The whole arm of a small robot turns on this piece.

- Datum: the yaw axis and the reducer's output face, z up.
- Reducer output: eight M5 threads on 30 mm, a 20 mm pilot, a 3 mm dowel 17 mm from the axis, midway between two threads. Its fixed rim is 62 mm across and ends at z = −1.25. A dust ring, 40 mm bore and 1.5 mm cord, lies on it.
- Roller ring: bore 80 mm, z = −2.5 to 5.5.
- Fixed floor at z = −9, with a 6 mm stop pin 37.5 mm from the axis rising to z = −4.5. Swing: 172° each way from where the pin lies on the x axis.
- Pedestal opening: 88 mm, its top at z = 11.5.
- Arm foot above: 51.94 mm pilot, four M4 screws at (±36, ±7).
- Loads: 41 N m tilt, 70 N m torque.
- Dust. 150 a year.

Nearly every neighbour is round, so I turn it from 6061 bar, mill the stop's groove and drill the rest in a jig. A 6 mm web takes the reducer's screws, whose heads sink into a 52 mm recess that also centres the arm's foot.

Two bearings on one shaft would fight each other if both were tight. The roller ring's seat is therefore 79.94 mm and is bonded as the screws go down, so the ring finds its own place and takes the tilt.

The dust ring has 1.25 mm of height, so it is squeezed by a sixth. Outside it, a skirt of 62.6 mm bore covers the reducer's rim as a labyrinth.

The stop groove is cut 6.4 mm wide and 4.5 deep, below the bearing seat. It breaks out through the side, which leaves 5.7 mm of its width. Between its ends stands a lug 4.4 mm thick. The pin's push of 70 / 0.0375 = 1,870 N shears its root at about 75 MPa. The rim is 86 mm, 1 mm clear of the opening all round, and the top stands 1 mm above the pedestal.

The model, in CadQuery:

```python
"""Turntable. Drawn upside down: z = 0 is the fixed floor and z points down, so the brief's z is -9 minus this z."""

import math
import cadquery as cq

PITCH = {2: 0.4, 2.5: 0.45, 3: 0.5, 4: 0.7, 5: 0.8, 6: 1.0}  # metric coarse threads
CLEAR = {2.5: 2.9, 3: 3.4, 4: 4.5, 5: 5.5, 6: 6.6}  # clearance holes
DOWEL_PLAY = 0.02
PEDESTAL_TOP = 325
PEDESTAL_T = 3
DOUBLER_T = 3
TURNTABLE_D = 86
TURNTABLE_TOP = 326
YAW_BEARING = (80, 96, 8)  # a thin, sealed crossed roller ring round the turntable takes the arm's tilt off the reducer
YAW_SWING, YAW_PIN, YAW_PIN_R, YAW_PIN_RISE, YAW_PIN_PLAY = 172, (6, 12), 37.5, 4.5, 0.2  # hard stops, 2 degrees beyond the controller's limits
FOOT_SCREW_X = 36
FOOT_SCREW_Y = 7
FOOT_PILOT = 52
OUTPUT_FACE = -9
OUTPUT_PILOT = 20
OUTPUT_PCD = 30
OUTPUT_DOWEL = (3, 10)
OUTPUT_DOWEL_AT = (17, 0)
REDUCER_D = 62
OUTPUT_SCREWS = 8
SQUEEZED = 1.25
DUST_GLAND = 44
JOINT_GAP = 0.5
LINK_HUB_WEB = 6
YAW_FACE = TURNTABLE_TOP - 21.5  # height of the yaw housing's front face


def polar(radius, angle, centre=(0, 0)):
    return centre[0] + radius * math.cos(math.radians(angle)), centre[1] + radius * math.sin(math.radians(angle))


def circle_of(diameter, count, start=0):
    return [polar(diameter / 2, start + 360 * k / count) for k in range(count)]


def corners_of(x, y):
    return [(-x, -y), (x, -y), (x, y), (-x, y)]


def half_section(corners):
    """The outline to revolve about z, from its corners (diameter, z) or (diameter, z, chamfer)."""
    points, spots = [], [cq.Vector(c[0] / 2, c[1], 0) for c in corners]
    for k, (corner, spot) in enumerate(zip(corners, spots)):
        neighbours = (spots[k - 1], spots[(k + 1) % len(spots)])
        points += [spot + (n - spot).normalized() * corner[2] for n in neighbours] if len(corner) > 2 else [spot]
    return [(p.x, p.y) for p in points]


def under(z):
    """The plane at height z that looks down; its y runs the other way."""
    return cq.Plane((0, 0, z), (1, 0, 0), (0, 0, -1))


OUTPUT_HOLES = circle_of(OUTPUT_PCD, OUTPUT_SCREWS, 180 / OUTPUT_SCREWS)
FOOT_HOLES = corners_of(FOOT_SCREW_X, FOOT_SCREW_Y)
YAW_FLANGE_AT = YAW_FACE - (PEDESTAL_TOP - PEDESTAL_T - DOUBLER_T)
TURNTABLE_AT = YAW_FACE - TURNTABLE_TOP


def output_seat():
    """The pilot bore, the dust ring's gland, and the skirt that covers the output bearing as a labyrinth."""
    rim = OUTPUT_FACE + SQUEEZED - JOINT_GAP
    return [(OUTPUT_PILOT, OUTPUT_FACE - LINK_HUB_WEB), (OUTPUT_PILOT, OUTPUT_FACE, 0.5), (DUST_GLAND, OUTPUT_FACE), (DUST_GLAND, rim), (REDUCER_D + 0.6, rim), (REDUCER_D + 0.6, -JOINT_GAP, 0.3)]


def yaw_groove():
    """Its ends meet the pin in the yaw housing."""
    end = YAW_SWING - math.degrees(YAW_PIN_PLAY / YAW_PIN_R)
    half = YAW_PIN[0] / 2 + YAW_PIN_PLAY
    inner, outer = YAW_PIN_R - half, YAW_PIN_R + half
    return (
        cq.Workplane("XY")
        .moveTo(*polar(outer, -end))
        .threePointArc((outer, 0), polar(outer, end))
        .threePointArc(polar(half, end + 90, polar(YAW_PIN_R, end)), polar(inner, end))
        .threePointArc((inner, 0), polar(inner, -end))
        .threePointArc(polar(half, -end - 90, polar(YAW_PIN_R, -end)), polar(outer, -end))
        .close()
        .extrude(-(YAW_PIN_RISE + JOINT_GAP))
    )


seat, roof = YAW_BEARING[0] - 0.06, YAW_FLANGE_AT - JOINT_GAP
section = half_section(output_seat() + [(seat, -JOINT_GAP, 0.5), (seat, roof), (TURNTABLE_D, roof, 0.3), (TURNTABLE_D, TURNTABLE_AT, 0.5),
                                        (FOOT_PILOT, TURNTABLE_AT, 0.5), (FOOT_PILOT, OUTPUT_FACE - LINK_HUB_WEB)])
table = (
    cq.Workplane("XZ")
    .polyline(section)
    .close()
    .revolve(360, (0, 0, 0), (0, 1, 0))
    .copyWorkplane(cq.Workplane("XY"))
    .pushPoints(OUTPUT_HOLES)
    .hole(CLEAR[5])
    .pushPoints([OUTPUT_DOWEL_AT])
    .hole(OUTPUT_DOWEL[0] + DOWEL_PLAY)
)

# Blind threads, over a core hole that is drilled two pitches deeper.
table = (
    table.copyWorkplane(cq.Workplane(under(TURNTABLE_AT)))
    .pushPoints(FOOT_HOLES)
    .hole(4, 9)
    .pushPoints(FOOT_HOLES)
    .hole(4 - PITCH[4], 9 + 2 * PITCH[4])
)

result = table.cut(yaw_groove())
```
